Each of two clamps on a vacuum chamber lid needs a base that sets its height: the clamp frame must stand exactly 8 mm above the lid. Datum is the lid's surface under the lever's pivot, x outward.

- Lid: blind M4 threads at x -22.5 and 19.5, y ±26. It ends at x 30.5.
- Frame: 39 mm wide, x -32.5 to 23.5, steel, with M4 threads in its underside at x -19 and 15, y ±14.75. It can only be screwed from below.
- Spring: 9.4 mm outside, 1.4 mm wire. The centre of its lower end sits at x 0, height 3.5, and rocks from 19° inward to 12° outward under up to 90 N.
- Lever: its boss lands on the base round x -24, y 0, where an M4 lock-out screw must also hold.

The keeper presses the clamp down with 1,400 N at x 43. Clean-room air. 400 a year.

Two screw patterns and a rocking spring share one 8 mm plate. The frame's screws come from below with countersunk heads, 0.3 mm under the surface so that they can't hold the plate off the lid. The lid's screws go in from above, outside the frame.

The keeper's load falls 12.5 mm outside the edge, so the plate wants to tip. The two inner lid screws, 53 mm from that edge, hold it with 1,400 × 12.5 / 53 / 2 = 165 N each. At that load 6061-T6 is ample; nickel plating keeps it clean.

The spring stands on a 1.5 mm blade in a 16 mm square well, with a tang inside the coil to keep it central. At 19° the coil's edge dips 4.7 × sin 19° = 1.5 mm, so the well is 1.9 mm deeper on either side of the blade. That leaves 1.6 mm of floor, backed by the lid.

The plate is 64 mm square, milled in two set-ups. A tapped hole at x -24 takes the lock-out screw.

The part in CadQuery (millimetres):

```python
"""Riser."""

import cadquery as cq

SCREW = 4
SCREW_CLEAR = 4.5
SINK_D = 9
RISER_W, RISER_T, RISER_CORNER, RISER_X = 64, 8, 3, -1.5
RISER_SCREWS = [(RISER_X + x, y) for y in (-26, 26) for x in (-21, 21)]
FRAME_W = 39
FRAME_GAP = 20
FRAME_SCREW_SUNK = 0.3  # keeps their heads off the lid
FRAME_SCREWS = [(x, y * (FRAME_W + FRAME_GAP) / 4) for y in (-1, 1) for x in (-19, 15)]
BOSS_HOLE_X = -24
BLADE_T, TANG_W, TANG_H, SEAT_R, ROCK_ROOM = 1.5, 5.8, 2, 2.5, 1.9
WELL_W, WELL_DEPTH = 16, 4.5  # the riser's blade stands in a well under the pivot
UP = (True, True, False)


def well():
    return slot(-WELL_W / 2, WELL_W / 2, WELL_W, SEAT_R)


def well_halves():
    """Either side of the blade the well is deeper, so that the spring's end can rock."""
    return [slot(hand * BLADE_T / 2, hand * WELL_W / 2, WELL_W, SEAT_R) for hand in (1, -1)]


def slot(start, end, width, radius):
    """A milled slot along x."""
    return (
        cq.Sketch()
        .push([((start + end) / 2, 0)])
        .rect(abs(end - start), width)
        .reset()
        .vertices()
        .fillet(radius)
    )


riser = (
    cq.Workplane("XY")
    .center(RISER_X, 0)
    .rect(RISER_W, RISER_W)
    .extrude(RISER_T)
    .edges("|Z")
    .chamfer(RISER_CORNER)
)

shoulders = cq.Workplane("XY", origin=(0, 0, RISER_T - WELL_DEPTH))
riser = riser.cut(shoulders.placeSketch(well()).extrude(WELL_DEPTH))
for half in well_halves():
    riser = riser.cut(shoulders.placeSketch(half).extrude(-ROCK_ROOM))
riser = riser.union(shoulders.box(BLADE_T, TANG_W, TANG_H, centered=UP))

riser = (
    riser.faces("<Z")
    .workplane(origin=(0, 0, 0))
    .pushPoints([(BOSS_HOLE_X, 0)])  # tapped for a lock-out screw through the shut lever's boss
    .hole(SCREW)
    .faces("<Z")
    .workplane(origin=(0, 0, 0))
    .pushPoints(RISER_SCREWS)
    .hole(SCREW_CLEAR)
    .faces("<Z")
    .workplane(origin=(0, 0, 0))
    .pushPoints(FRAME_SCREWS)
    .cskHole(SCREW_CLEAR, SINK_D + 2 * FRAME_SCREW_SUNK, 90)
)

result = riser
```
